This upright carries the left opening leaf of a house window and ties the frame to the masonry. Measure from the leaf's hinge edge, its street face and the stone seat that the upright stands on.

- Leaf: 40 mm thick, from 18 to 1,478 high; wants 2 mm at its edge and a stop in front.
- Masonry: 32.5 mm beyond the leaf's edge.
- Three cross members: tenons 15 thick, centred 20 behind the street face, 2 to 25 beyond the leaf's edge, at heights 0–16, 1,480–1,501 and 1,799–1,822. Their noses reach up to 30 in front and end 10 short of the leaf's edge.
- Hinge flaps: 75 x 30 x 2, from the room face, centred at 178, 748 and 1,318.
- Fixed light above: held at 1,588.5 and 1,688.5.

The top hinge pulls with 117 N; 350 N hangs on all three. Sun and rain. 300 a year.

The jamb has to be a stop, a hinge post and a wall fixing in one stick, so I take mahogany, 35 x 70 mm and 1,822 long, painted. That leaves 7.5 mm to the masonry. A rebate 12 mm deep runs the full length, which suits a router and makes the stop. It is cut 0.8 mm deeper than the leaf is thick, so paint doesn't make the hinge side bind.

Behind the rebate 23 mm of wood remains. The three mortises go right through it, the end ones open, with corners drilled at 5 mm for square tenons. Hinge recesses are 2 mm deep with 5 mm corner radii, so the flaps lie flush and the cutter can reach. Hinge screws are 20 mm long: 18 mm enters the wood and none comes out at the back.

Three 6.5 mm countersunk holes, 258, 858 and 1,408 mm up, take the wall screws. Screws through the jamb also hold the cross members' noses and the fixed light.

The model, in CadQuery:

```python
"""Left jamb.

x = 0 is the inner face of the stop, 10 mm from the leaf's hinge edge toward the middle of the window; the wood lies toward -x.
y = 0 is the leaf's street face, with the room toward +y. z = 0 is 42 mm below the stone seat.
"""

import cadquery as cq

THICK = 40  # leaves and transom
EASE = 1.5  # radius on the edges of planed stock
FIT, GAP = 0.2, 2  # play of a glued joint; room round a leaf
PLAY = 0.8  # between faces that must not bind as a leaf shuts: room for two cuts and two coats of paint
CORNER_D, CORNER_IN = 5, 1.5  # drilled mortise corners let the square tenon in
MID = THICK / 2
FRAME_SCREW_D = 4
LONG_SCREW_D = 4
JAMB_SCREW_L, JAMB_SCREW_PILOT = 20, 2.5
STONE_T = 30
STONE_FALL = 7
UPSTAND = 5
SEAT_Z = STONE_T + STONE_FALL + UPSTAND
JAMB = 35
NOSE = 30
REBATE, FRAME_TENON = 12, 15
SILL_H, SILL_NOSE = 28, 22
BAR_H, BAR_NOSE = 33, 22
ANCHOR_D, ANCHOR_Z = 6.5, (300, 900, 1450)  # for the builder's 6 mm frame screws
RAIL = 70
BOTTOM_RAIL = 80
PANEL_H, LOUVRE_H, GLAZED_H = 225, 300, 645
LEAF_Z = SEAT_Z + SILL_H - REBATE + GAP
LOUVRE_Z = BOTTOM_RAIL + PANEL_H + RAIL
GLAZED_Z = LOUVRE_Z + LOUVRE_H + RAIL
LEAF_H = GLAZED_Z + GLAZED_H + RAIL
SASH_BOTTOM = 55
SASH_TOP = 76
VENT_H = 165
SASH_SCREW_Z = -50, 50
BAR_Z = LEAF_Z + LEAF_H + GAP - REBATE
VENT_Z = BAR_Z + BAR_H + SASH_BOTTOM + VENT_H / 2
HEAD_Z = VENT_Z + VENT_H / 2 + SASH_TOP + GAP - REBATE
FRAME_TOP = HEAD_Z + JAMB
# z, height, nose and tenon
MEMBERS = {"Sill": (SEAT_Z, SILL_H, SILL_NOSE, (0, SILL_H - REBATE)),
           "Transom bar": (BAR_Z, BAR_H, BAR_NOSE, (REBATE, BAR_H)),
           "Head": (HEAD_Z, JAMB, NOSE, (REBATE, JAMB))}
HINGE_L = 75
FLAP_W = 30
FLAP_T = 2
FLAP_R = 5
HINGE_Z = 160, LEAF_H / 2, LEAF_H - 160
FLAP_SCREWS = (29, -26), (18, 0), (29, 26)  # y and z


def mortise(a, b):
    """A through mortise from z = a to z = b, with drilled corners."""
    length, width, depth = b - a + FIT, FRAME_TENON + FIT, JAMB - REBATE
    return (
        cq.Workplane("YZ", origin=(-REBATE, MID, (a + b) / 2))
        .rect(width, length)
        .extrude(-depth)
        .rarray(width - 2 * CORNER_IN, length - 2 * CORNER_IN, 2, 2)
        .circle(CORNER_D / 2)
        .extrude(-depth)
    )


inside = cq.Workplane("YZ", origin=(-REBATE, 0, 0))  # local y and z
recessed = cq.Workplane("YZ", origin=(-REBATE - FLAP_T, 0, 0))
outside = cq.Workplane("ZY", origin=(-JAMB, 0, 0))  # local z and y

body = (
    cq.Workplane("XY", origin=(-JAMB, -NOSE, SEAT_Z))
    .box(JAMB, NOSE + THICK, FRAME_TOP - SEAT_Z, centered=False)
    .edges("|Z")
    .fillet(EASE)
)

# deeper than a leaf is thick, so that the hinge side doesn't bind
rebate = cq.Workplane("XY", origin=(-REBATE, -PLAY, SEAT_Z)).box(
    REBATE, THICK + PLAY, FRAME_TOP - SEAT_Z, centered=False
)
body = body.cut(rebate)

spans = [[z + t for t in tenon] for z, height, nose, tenon in MEMBERS.values()]
spans[0][0] -= CORNER_D  # the end mortises are open
spans[-1][1] += CORNER_D
for a, b in spans:
    body = body.cut(mortise(a, b))

hinge_recesses = (
    inside.pushPoints([(THICK, LEAF_Z + z) for z in HINGE_Z])
    .rect(2 * FLAP_W + FIT, HINGE_L + FIT)
    .extrude(-FLAP_T)
    .edges("|X")
    .fillet(FLAP_R)
)
body = body.cut(hinge_recesses)

result = (
    body
    # frame screws
    .copyWorkplane(outside)
    .pushPoints([(z + height / 2, -nose / 2) for z, height, nose, tenon in MEMBERS.values()])
    .cskHole(FRAME_SCREW_D + FIT, 2 * FRAME_SCREW_D + FIT, 90, JAMB)
    # transom screws
    .copyWorkplane(outside)
    .pushPoints([(VENT_Z + z, MID - PLAY) for z in SASH_SCREW_Z])
    .cskHole(LONG_SCREW_D + FIT, 2 * LONG_SCREW_D + FIT, 90, JAMB - REBATE)
    # hinge pilots
    .copyWorkplane(recessed)
    .pushPoints([(y, LEAF_Z + z + dz) for z in HINGE_Z for y, dz in FLAP_SCREWS])
    .hole(JAMB_SCREW_PILOT, JAMB_SCREW_L - FLAP_T)
    # anchors
    .copyWorkplane(inside)
    .pushPoints([(MID, z) for z in ANCHOR_Z])
    .cskHole(ANCHOR_D, 2 * ANCHOR_D, 90, JAMB - REBATE)
)
```
